- Main plate of the left track frame: it joins wheel drive, rollers and the two beams that carry the machine.
- Datum: ground under the third roller; x forward, z up, in mm.
- Wheel drive at (-620, 315): 100 mm neck, eight M10 of class 10.9 on a 128 mm circle from 0 degrees, a diamond pin and a 10 mm dowel on the same circle, at 157.5 and 337.5 degrees. Torque 1,700 N m.
- M16 roller bolts at x = -450, -225, 0 and 225, z = 135, and at (-200, 397).
- Beams, 80 mm square, at x = -75 and 250, z = 275. Worst load 14.8 kN, 94 mm outboard.
- Widening ram, M16, at (68, 275); hose grommet, 20 mm, at (-310, 290).
- The track's inner face runs at z = 65, round the drive at radius 137, over the top roller at 55, and round an idler of radius 125 at (492, 190), which retreats 45.
- Mud; 150 a year.

Drive, rollers and beams all hang on this plate, so it is thick: 15 mm S355, laser-cut, with only the two dowel holes reamed.

If the two pins took all the torque, each would carry 1,700 / 0.128 = 13.3 kN. That is 89 MPa on the dowel's 10 x 15 mm, but some 440 on the diamond pin's 2 mm land, which is too much for the plate. So the bolts' grip must carry the torque, and seats for drive and spindles stay free of paint.

The beams pass into 81 mm windows and are welded there; each lies on its window's lower edge, which sets its height. The beams' cold-formed tube, with its 6 mm wall, may have corners as tight as 9.6 mm. Windows with the tube's nominal 12 mm corners would foul these by 0.3 mm even with the beam centred, so the windows' corners are cut at 9 mm. The top edge slopes with the track, from z = 390 to 316, and leaves 18 mm above the front window's outer corner.

The rear end runs out round the drive with 60 mm corners. The nose stops at x = 560, 12 mm behind the idler's rim when that is right back, so the track clears the plate there. The lower edge, at z = 90, stays 25 mm above the track's level run, and its front corner 8 mm inside the track when the idler is right back. At the rear corner, x = -480, the track already climbs to the drive and passes 16 mm away. With the corner at x = -505 only 4 mm would be left, and a stone could press the track against the plate. The frame's outer plate has its rear corner at x = -505, 7 mm from the track, so its designer is asked to move it to x = -480 too, which leaves 18 mm.

CAD program (build123d, mm):

```python
"""Left inner plate."""

import math
from build123d import *

SIDES = {"right": -1, "left": 1}
CLEAR = {3: 3.4, 5: 5.5, 6: 6.6, 8: 9, 10: 11, 12: 13.5, 14: 15.5, 16: 17.5}  # clearance holes
WELD_PLAY = 0.2  # here round the wheel drive's neck, which is bolted, not welded
SLEEVE = 100
TUBE_PLAY = 1
BEAM = 80
BEAM_Z = 275
SLEEVES_X = (-125, 200)  # each is the middle of two sleeves that lie side by side
BEAMS_X = {name: [x + side * SLEEVE / 2 for x in SLEEVES_X] for name, side in SIDES.items()}  # staggered, so that each beam can cross the hull
WIDEN_X = {"right": 7, "left": 68}
CARCASS = 30
LUG = 35
SPROCKET = (-620, 315)
IDLER = (492, 190)
IDLER_R = 125
ROLLER_R = 70
ROLLER_PITCH = 225
ROLLERS = [(-450 + k * ROLLER_PITCH, CARCASS + LUG + ROLLER_R) for k in range(4)]
TOP_ROLLER = (-200, 397)
INNER_T = 15
TENSION = (-45, 10)
FRAME_NOSE = IDLER[0] + TENSION[0] + IDLER_R - 12  # the side plates end inside the track when the idler is right back
FRAME_FRONT = [(-250, 424), (-172, 424), (-148, 369), (430, 290), (FRAME_NOSE, 228), (FRAME_NOSE, 152), (510, 90)]
INNER_LINE = [(-480, 90), (-715, 270, 60), (-700, 412, 60), *FRAME_FRONT]  # the first corner stays 16 clear of the track, which climbs to the drive there
PILOT_HOLE = (-310, 290)
DRIVE_PCD = 128
DRIVE_NECK = 100
DRIVE_BOLTS = 8
DOWEL_D = 10
DOWEL_TURN = 67.5
WIRE_HOLE = 20


def across(y=0):
    """The plane of a side view, x and z; it faces right."""
    return Plane.XZ.offset(-y)


def polar(centre, r, degrees):
    return centre[0] + r * math.cos(math.radians(degrees)), centre[1] + r * math.sin(math.radians(degrees))


def circle_of(pcd, count, start=0, centre=(0, 0)):
    return [polar(centre, pcd / 2, start + 360 * k / count) for k in range(count)]


def outline(points, r=0):
    """A polygon whose corners have the radius r, or their own as a third number."""
    corners, stretches = [Vector(*p[:2]) for p in points], []
    for k, corner in enumerate(corners):
        radius = points[k][2] if len(points[k]) > 2 else r
        back, on = (corners[k - 1] - corner).normalized(), (corners[(k + 1) % len(corners)] - corner).normalized()
        half = math.radians(back.get_angle(on)) / 2
        reach, rise = radius / math.tan(half), radius / math.sin(half) - radius
        stretches.append([corner + back * reach, corner + (back + on).normalized() * rise, corner + on * reach] if reach > 0.01 else [corner])
    with BuildSketch() as sketch:
        with BuildLine():
            for last, this in zip([stretches[-1], *stretches], stretches):
                Line(last[-1], this[0])
                if len(this) > 1:
                    ThreePointArc(*this)
        make_face()
    return sketch.sketch


def rectangle(x0, x1, y0, y1, r=0):
    return outline([(x0, y0), (x1, y0), (x1, y1), (x0, y1)], r)


def discs(d, *spots):
    with BuildSketch() as sketch:
        with Locations(*(spots or [(0, 0)])):
            Circle(d / 2)
    return sketch.sketch


def drill(plane, d, spots, deep=60):
    """Holes that reach so deep to both sides of a plane."""
    extrude(plane * discs(d, *spots), deep, both=True, mode=Mode.SUBTRACT)


def tube_window(x, wide, high, r):
    """The window for a square tube, which is welded in as it lies on the lower edge."""
    return rectangle(x - (wide + TUBE_PLAY) / 2, x + (wide + TUBE_PLAY) / 2, BEAM_Z - high / 2, BEAM_Z + high / 2 + TUBE_PLAY, r)


def frame_holes():
    drill(across(), CLEAR[16] - 1, [*ROLLERS, TOP_ROLLER])


def inner_plate(side):
    windows = [tube_window(x, BEAM, BEAM, 9) for x in BEAMS_X[side]]  # the beams' tube may have corners as tight as 9.6
    bores = [discs(DRIVE_NECK + WELD_PLAY, SPROCKET), discs(CLEAR[10], *circle_of(DRIVE_PCD, DRIVE_BOLTS, 0, SPROCKET)), discs(CLEAR[16], (WIDEN_X[side], BEAM_Z)), discs(WIRE_HOLE, PILOT_HOLE)]
    bores.append(discs(DOWEL_D, *circle_of(DRIVE_PCD, 2, 90 + SIDES[side] * DOWEL_TURN, SPROCKET)))
    return across() * (outline([*INNER_LINE[:5], (-148, 390), (430, 316), *INNER_LINE[7:]], 15) - windows - bores)


with BuildPart() as plate:
    extrude(inner_plate("left"), INNER_T / 2, both=True)
    frame_holes()

result = plate.part
```
